We need a pair of rails, two pieces a year, that anchor the foot of a tall mast to a robot's deck. Measure from the rail's front end, which touches the plane of the mast's rear face. Under the 2 mm deck run two slotted cross bars, 16 and 261 mm back, which take M5 screws from above. On the rail's outer side, 15 mm above the deck, M5 screws hold a gusset at 36 and 101 mm and a brace at 261 mm. A cable reel is screwed onto the top, 30 mm above the deck, at 196 and 246 mm, and needs a flat face there. A push at the mast's head puts up to 72 N m of tilting moment into each rail.

Gusset, brace and reel all want threads along the rail's side and top, so 30 x 30 slotted profile in 6063-T6 suits it: slot nuts serve all of them, and the height is right for the reel. The piece is sawn to 280 mm, which leaves 19 mm behind the rear screw.

It is held down by two M5 screws 245 mm apart. The moment of 72 N m pulls on one of them with 72 / 0.245 = about 290 N, which is little for M5.

The reel needs a clear top, so the heads have to be sunk. On the mill, a 10 mm counterbore goes 9.5 mm deep, just past the slot's floor and into the core. The head then bears on the core instead of on the thin slot lips, and its top ends 4.5 mm below the face. A 5.5 mm hole runs on through the core.

The model, in CadQuery:

```python
"""Keel. Its length runs back along z from the front end at z = 0; its top faces +y, and y = 0 lies 15 mm above the deck."""

import cadquery as cq

CLEAR = {2.5: 2.7, 3: 3.4, 4: 4.5, 5: 5.5, 6: 6.6, 8: 9}  # ISO 273
CORE = {3: 2.5, 4: 3.3, 5: 4.2, 6: 5, 8: 6.8}
PROFILE, PROFILE_R = 30, 2
HALF = PROFILE / 2
SLOT = [(4.1, 0), (4.1, 2.2), (8.25, 2.2), (8.25, 5.6), (4.85, 9)]  # half width, depth
CORNER_HOLE, CORNER_INSET = 4.2, 3.4
BLOCK_H = 13
DECK_REAR = -420
DECK_FRONT = 185
MEMBER_YS = (DECK_REAR + HALF, -160, DECK_FRONT - HALF)
KEEL_L = 280
SINK_DEPTH = 9.5
KEEL_SINK = 10
MAST_PLATE_T = 5
STAGE_PITCH = PROFILE + BLOCK_H + MAST_PLATE_T
MAST_Y = -3 * STAGE_PITCH
KEEL_HOLES = [MAST_Y - y for y in MEMBER_YS[:2]]

length = KEEL_L
spots = KEEL_HOLES
d = 5
sink_d = KEEL_SINK

bar = (
    cq.Workplane("XY")
    .box(PROFILE, PROFILE, length, centered=(True, True, False))
    .edges("|Z")
    .fillet(PROFILE_R)
)

slot = (
    cq.Workplane("XY", origin=(0, -HALF, 0))
    .polyline(SLOT + [(-x, y) for x, y in reversed(SLOT)])
    .close()
    .extrude(length)
)
for angle in (0, 90, 180, 270):
    bar = bar.cut(slot.rotate((0, 0, 0), (0, 0, 1), angle))

corner_pitch = PROFILE - 2 * CORNER_INSET
bores = (
    cq.Workplane("XY")
    .circle(CORE[8] / 2)
    .rect(corner_pitch, corner_pitch, forConstruction=True)
    .vertices()
    .circle(CORNER_HOLE / 2)
    .extrude(length)
)
bar = bar.cut(bores)

result = (
    bar.copyWorkplane(cq.Workplane("ZX", origin=(0, HALF, 0)))
    .pushPoints([(z, 0) for z in spots])
    .cboreHole(CLEAR[d], sink_d, SINK_DEPTH)
)
```
